Each drive wheel of a 4.4 kg floor robot is carried by a swinging gear case, of which this part is the main half; 400,000 are needed a year.

The datum is the motor's front face, on the pivot axis. The motor is 24.4 mm across and 30.8 mm long, with a front edge rounded to 0.8 mm radius, a 6.2 mm boss and two M3 holes 8.5 mm from the axis. Gears turn on 2.5 mm pins at 17.1 and 34.2 mm, and the output at 57 mm runs in a 10 × 19 × 5 mm ball bearing. The gears fill 17.1 mm in front of the datum, the largest 37 mm across, and a flat cover closes them in. A 28 mm bearing ring, 2.4 mm wide, carries the arm 25 mm behind the datum, and an 8 mm trunnion on the cover carries its other end. The 70 mm wheel turns behind the datum too, hollow for 10 mm round its axle. It brings 22 N and 1 N·m at peak, with hair and dust about.

The motor lies on the pivot axis, so the part can be its sleeve and its journal in one. The sleeve is 28 mm across at its free end and 26 mm long, with 24.7 mm inside at the motor's face. The motor hardly moves as the arm swings, which spares its leads.

In front is a tub with 2 mm walls, 17.4 mm deep, tapering from 21.2 mm radius at the output to 14.8 mm at the motor. I mould it in PC-ABS so that motor face, gear pins and bearing seat come from one tool and keep their centres.

The bearing's boss stands 4.5 mm back into the hollow wheel, which brings the bearing closer to the tyre's load. Its seat is 0.08 mm tight, on a 3 mm land without draft. The pins sit in blind holes and can't walk out toward the motor. The sleeve's root has 0.5 mm fillets, as the swinging load turns the corner there. Three screw bosses take the cover.

The model, in CadQuery:

```python
"""Wheel arm."""

from math import acos, cos, sin

import cadquery as cq

DRAFT = 1
RIB_DRAFT = 0.6
WALL = 2
FILLET = WALL / 2
ROOT_FILLET = WALL / 4
PLAY = 0.3
PILOT = 2.45
BOSS = 6.4
PRESS = 0.08
BORE_LAND = 3

FINE = 0.6
COARSE = 0.8
PINION_TEETH = 12
WHEEL_TEETH = 45
FIRST_X = FINE * (PINION_TEETH + WHEEL_TEETH) / 2
SECOND_X = 2 * FIRST_X
OUTPUT_X = SECOND_X + COARSE * (PINION_TEETH + WHEEL_TEETH) / 2
LAYERS = [(2.6, 6.1), (6.7, 10.7), (11.3, 16.8)]
CASE_H = 17.4
NOSE_R = 14.8
TAIL_R = 21.2
MOTOR_HOLES = [(0, 8.5), (0, -8.5)]
MOTOR_BOSS = 6.2
MOTOR_SCREW = 3
BEARING_D = 19
PIN_HOLE = 2.55
PIN_Z = 0.7
ARM_X = 132
ARM_SCREWS = [(-10.4, 0), (27, 17.8), (27, -17.8)]
SLEEVE_D = 28
SLEEVE_BORE = 24.7
HOOD_X0 = 107


def at(z, x=0):
    return cq.Workplane("XY", origin=(x, 0, z))


def wrap(z, inset=0):
    """The outline round the nose and tail circles."""
    turn = acos((NOSE_R - TAIL_R) / OUTPUT_X)
    c, s = cos(turn), sin(turn)
    nose, tail = NOSE_R - inset, TAIL_R - inset
    return (
        at(z)
        .moveTo(nose * c, nose * s)
        .threePointArc((-nose, 0), (nose * c, -nose * s))
        .lineTo(OUTPUT_X + tail * c, -tail * s)
        .threePointArc((OUTPUT_X + tail, 0), (OUTPUT_X + tail * c, tail * s))
        .close()
    )


# A tub from its motor face at z = 0
cavity = (
    wrap(CASE_H, WALL)
    .extrude(WALL - CASE_H, taper=DRAFT)
    .faces("<Z")
    .edges()
    .fillet(FILLET)
)
body = wrap(0).extrude(CASE_H, taper=DRAFT).cut(cavity)

# The seat of the output's ball bearing, with its root rounded
body = (
    body.union(at(0, OUTPUT_X).circle((BEARING_D + 4) / 2).extrude(-4.5, taper=DRAFT))
    .edges(cq.selectors.NearestToPointSelector((OUTPUT_X, 0, 0)))
    .fillet(FILLET)
)

# The sleeve, with its root rounded inside and out
length = ARM_X - HOOD_X0 + 1
sleeve = (
    at(-length)
    .circle(SLEEVE_D / 2)
    .extrude(length, taper=-RIB_DRAFT)
    .cut(at(0).circle(SLEEVE_BORE / 2).extrude(-length, taper=-RIB_DRAFT))
)
body = (
    body.union(sleeve)
    .edges(cq.selectors.BoxSelector((-1, -1, -0.1), (1, 1, 0.1)))
    .fillet(ROOT_FILLET)
)

# For a pressed bearing: a land at the floor, then a lead-in
seat_r = (BEARING_D - PRESS) / 2
body = (
    body.cut(at(-3, OUTPUT_X).circle(seat_r).extrude(BORE_LAND))
    .cut(at(-3 + BORE_LAND, OUTPUT_X).circle(seat_r).extrude(WALL, taper=-20))
    .cut(at(-3, OUTPUT_X).circle((BEARING_D - 2.4) / 2).extrude(-2, taper=2))
)

# Motor boss and screws
body = body.cut(at(0).circle((MOTOR_BOSS + 0.2) / 2).extrude(WALL)).cut(
    at(0).pushPoints(MOTOR_HOLES).circle((MOTOR_SCREW + 0.2) / 2).extrude(WALL)
)

# Train pins
first_top = LAYERS[0][0] - PLAY
second_top = LAYERS[1][0] - PLAY
body = (
    body.union(at(WALL, FIRST_X).circle(5.6 / 2).extrude(first_top - WALL))
    .union(
        at(second_top, SECOND_X)
        .circle(5.4 / 2)
        .extrude(WALL - second_top, taper=-RIB_DRAFT)
    )
    .cut(
        at(PIN_Z)
        .pushPoints([(FIRST_X, 0), (SECOND_X, 0)])
        .circle(PIN_HOLE / 2)
        .extrude(LAYERS[1][0] - PIN_Z, taper=-RIB_DRAFT)
    )
)

# Screw bosses from root to tip, cored from the tip to the floor
body = body.union(
    at(CASE_H).pushPoints(ARM_SCREWS).circle(BOSS / 2).extrude(-CASE_H, taper=-RIB_DRAFT)
).cut(
    at(CASE_H)
    .pushPoints(ARM_SCREWS)
    .circle(PILOT / 2)
    .extrude(WALL - CASE_H, taper=RIB_DRAFT)
)

result = body
```
